The robot's cable carrier needs a fixed support on the side of the steel column. Take as datum the column's side face and the centre of the cable exit in it; x runs to the rear, y outward.

The carrier's end link is 68 deep (x) and 100 wide (y). Its front face lies at x −34 and its middle at y 322. That face has four M6 threads, 50 apart in y and 14 in height, centred 95 below the exit. The link's mouth opens upward at 80 below, and the chain hangs from 110 below.

From the mouth the cables bend over to an entry frame on the column, 58 wide, 98 high and 17 thick, centred on the exit. They rise to 25 above its centre and must stay free.

Allow 100 N in any direction at the link. One per robot, 60 a year.

The link hangs 322 mm out from the column, so this is a cantilever, though a lightly loaded one: 100 N × 322 mm is 32 N m. Folded 4 mm S235 gives the depth for that without a welded frame. It is laser cut, bent, and welded to the column.

An upright web lies against the link's front face and runs 377 mm out, past the link's far edge. It passes 5 mm in front of the entry frame. Flanges to the rear at top and bottom stiffen it. The upper one runs the full length, and its underside is 73 mm above the exit's centre, clear of cables and frame. The lower one must not meet the hanging chain, so it stops 5 mm short of it, 267 mm from the column.

Four 6.6 mm holes take the M6 screws from the front.

The part in build123d (millimetres):

```python
"""Carrier anchor."""

import math
from collections import namedtuple
from functools import cache
from build123d import *

PITCH = {3: 0.5, 4: 0.7, 5: 0.8, 6: 1, 8: 1.25, 10: 1.5, 12: 1.75, 14: 2, 16: 2, 20: 2.5}
CLEARANCE = {3: 3.4, 4: 4.5, 5: 5.5, 6: 6.6, 8: 9, 10: 11, 12: 13.5, 16: 17}
COUNTERBORE = {8: (15, 9), 12: (20, 13)}  # across and deep, for ISO 4762 heads
COUNTERSINK = 2.24  # of the thread's diameter, ISO 10642
COLUMN = 300
CARRIER = (68, 100)
BRACKET_T = 4
CARRIER_Y = 472
FIXED_END_Z = 1480
END_LINK = 30
CARRIER_SCREWS = (14, 50)
ANCHOR_Z = (1420, 1635)  # the carrier's fixed bracket
UP = (0, 0, 1)
FRONT = (-1, 0, 0)
FAR = (0, 1, 0)
UNDER = (Align.CENTER, Align.CENTER, Align.MAX)


def corners(dx, dy, x=0, y=0):
    return [(x + i * dx / 2, y + j * dy / 2) for i in (-1, 1) for j in (-1, 1)]


def face(origin, out, x_dir):
    return Plane(origin=origin, z_dir=out, x_dir=x_dir)


Holes = namedtuple("Holes", "face points kind size depth blind pitch", defaults=(False, None))


def tap_drill(holes):
    """The core hole under a thread: diameter and depth."""
    pitch = holes.pitch or PITCH[holes.size]
    return math.ceil(round(10 * (holes.size - pitch), 6)) / 10, holes.depth + 3 * pitch * holes.blind


def ream_drill(holes):
    """The hole that a reamer finishes: diameter and depth."""
    return round(holes.size - 0.2, 1), holes.depth + 0.5 * holes.blind


def drill(*sets):
    """Cuts these sets of holes in the part that is being built."""
    for holes in sets:
        d = CLEARANCE[holes.size] if holes.kind in ("counterbore", "countersink") else holes.size
        with Locations(holes.face), Locations(*holes.points):
            Cylinder(d / 2, holes.depth, align=UNDER, mode=Mode.SUBTRACT)
            if holes.kind in ("tap", "ream") and holes.blind:
                core, depth = tap_drill(holes) if holes.kind == "tap" else ream_drill(holes)
                Cylinder(core / 2, depth, align=UNDER, mode=Mode.SUBTRACT)
            if holes.kind == "counterbore":
                across, deep = COUNTERBORE[holes.size]
                Cylinder(across / 2, deep, align=UNDER, mode=Mode.SUBTRACT)
            if holes.kind == "countersink":
                r = COUNTERSINK * holes.size / 2
                Cone(d / 2, r, r - d / 2, align=UNDER, mode=Mode.SUBTRACT)


def folded(path, t, r):
    """The section of a sheet t thick whose middle follows path, bent to the inside radius r."""
    with BuildSketch() as section:
        with BuildLine():
            FilletPolyline(*path, radius=r + t / 2)
        trace(line_width=t)
    return section.sketch


BRACKET_START, BRACKET_END = (CARRIER_Y + side * (CARRIER[1] / 2 + 1 + BRACKET_T) for side in (-1, 1))


def carrier_screws(end_z):
    """(z, y) of the four screws of one end of the carrier."""
    return corners(*CARRIER_SCREWS, end_z - END_LINK / 2, CARRIER_Y)


@cache
def make_carrier_anchor():
    """Holds the carrier's fixed end; the back of its web lies on x = 0, against the link's front face, and it stands out along y from the column's side.

    y counts from the column's middle, so its side face is at y = 150; z counts from the floor, so the cable exit's centre is at z = 1560.
    """
    t, (z0, z1), side = BRACKET_T, ANCHOR_Z, Plane.XZ.offset(-COLUMN / 2)
    with BuildPart() as anchor:
        extrude(side * folded([(-t / 2, z0), (-t / 2, z1), (CARRIER[0], z1)], t, t), BRACKET_END - COLUMN / 2, dir=FAR)
        extrude(side * folded([(-t / 2, z0), (-t / 2, z0 - 3 * t), (CARRIER[0], z0 - 3 * t)], t, t), BRACKET_START - COLUMN / 2, dir=FAR)
        drill(Holes(face((-t, 0, 0), FRONT, UP), carrier_screws(FIXED_END_Z), "plain", CLEARANCE[6], t))
    return anchor.part


result = make_carrier_anchor()
```
